- Dust cover for an optical encoder on a motor's tail; comes off by hand for service.
- Datum: joint with the base, z = 0, and the shaft axis; y points to the plug.
- Base outline: 30 mm wide, round end of radius 15 on the axis, flat end at y = 26.2. A rim 1.5 mm high stands 1.3 mm inside the outline, but only at the round end, up to y = 3, and in the two corners of the flat end; the sides by the latches are free.
- Latch windows in the 2.8 mm base: y = 12, 5.2 mm wide, x = ±13.35 to ±15.05; ledges outside them face down at z = -1.25.
- Inside: optical module 26.7 mm wide, with screw heads up to z = 12.3; turning shaft up to 11.6.
- Plug through the flat end: 15 x 5.6 mm, middle at z = 5; two ribs on top, 1.2 mm square, 12 apart. It must not go in upside down. Under it the base has a sill, 15 mm wide and 2 mm high, from y = 25 to 26.2.
- An opening on the axis takes a cap for an 8 mm hole.
- Room for the cover: 18 mm from the motor's face, base included, so up to z = 15.2.
- 2,000 a year; dry, 40 °C.

A thin cover with latches, repeated 2,000 times a year, suits injection moulding. PC-ABS is tough enough for latches that are opened again.

The cover follows the base's outline with 1.2 mm walls, so it drops over the rim with 0.1 mm of play and needs no other location. It is 15.2 mm high. That leaves 14 mm inside, 1.7 mm above the screw heads. Walls lean 1 degree for release.

Two hooks, 5 mm wide and 1 mm thick, pass through the base's windows. Their 0.4 mm barbs catch the ledges with 0.15 mm of play. The barbs point outward, where nothing stands above them, so the mould opens straight and needs no slides. The price is a shut-off at only 1 degree, which will wear sooner.

The plug's opening is 15.6 mm wide and open toward the base. Two notches above it pass the ribs; upside down, the ribs reach down to z = 1, meet the base's 2 mm sill and stop the plug. An 8 mm hole in the end takes the cap.

CAD program (CadQuery, mm):

```python
"""Encoder housing."""

import cadquery as cq

ENCODER_W, ENCODER_TOP, ENCODER_L, ENCODER_R, ENCODER_WALL, BASE_T, MOULD_DRAFT = 30, 26.2, 18, 2, 1.2, 2.8, 1
CAP_HOLE_D = 8
HOOK_Y = 12
HOOK_W = 5
HOOK_T = 1
HOOK_BARB = 0.4
HOOK_DROP = 1.4
PIN_H = 5
PLUG_W = 15
PLUG_T = 5.6
PLUG_RIB, PLUG_RIB_PITCH = 1.2, 12  # two ribs run in notches of the housing; turned round, they meet the base
COVER_L = ENCODER_L - BASE_T


def encoder_outline(inset=0):
    r, top = ENCODER_W / 2 - inset, ENCODER_TOP - inset
    corner = max(ENCODER_R - inset, 0.8)
    return (
        cq.Workplane("XY")
        .moveTo(r, 0)
        .lineTo(r, top - corner)
        .tangentArcPoint((-corner, corner))
        .lineTo(-r + corner, top)
        .tangentArcPoint((-corner, -corner))
        .lineTo(-r, 0)
        .threePointArc((0, -r), (r, 0))
        .close()
    )


def encoder_room():
    room = (
        encoder_outline(ENCODER_WALL)
        .extrude(COVER_L - ENCODER_WALL, taper=MOULD_DRAFT)
        .faces(">Z")
        .edges()
        .fillet(0.5)
    )
    plug = (
        cq.Workplane("XY", origin=(0, ENCODER_TOP, 0))
        .rect(PLUG_W + 0.6, 4 * ENCODER_WALL)
        .extrude(PIN_H + PLUG_T / 2 + 0.2, taper=MOULD_DRAFT)
    )
    ribs = (
        cq.Workplane("XY", origin=(0, ENCODER_TOP, 0))
        .rarray(PLUG_RIB_PITCH, 1, 2, 1)
        .rect(PLUG_RIB + 0.8, 4 * ENCODER_WALL)
        .extrude(PIN_H + PLUG_T / 2 + PLUG_RIB + 0.2, taper=MOULD_DRAFT)
    )
    return room.union(plug).union(ribs)


side = ENCODER_W / 2
part = (
    encoder_outline()
    .extrude(COVER_L, taper=MOULD_DRAFT)
    .faces(">Z")
    .edges()
    .fillet(1)
    .cut(encoder_room())
    .faces(">Z")
    .workplane(origin=(0, 0, COVER_L))
    .hole(CAP_HOLE_D, ENCODER_WALL)
)

hook = (
    cq.Workplane("XZ", origin=(0, HOOK_Y, 0))
    .polyline([
        (side - HOOK_T, 0),
        (side, 0),
        (side, -HOOK_DROP),
        (side + HOOK_BARB, -HOOK_DROP),
        (side + HOOK_BARB, -HOOK_DROP - 0.3),
        (side - 0.05, 0.1 - BASE_T),
        (side - HOOK_T, 0.1 - BASE_T),
    ])
    .close()
    .extrude(HOOK_W / 2, both=True)
)

result = part.union(hook).union(hook.mirror("YZ"))
```
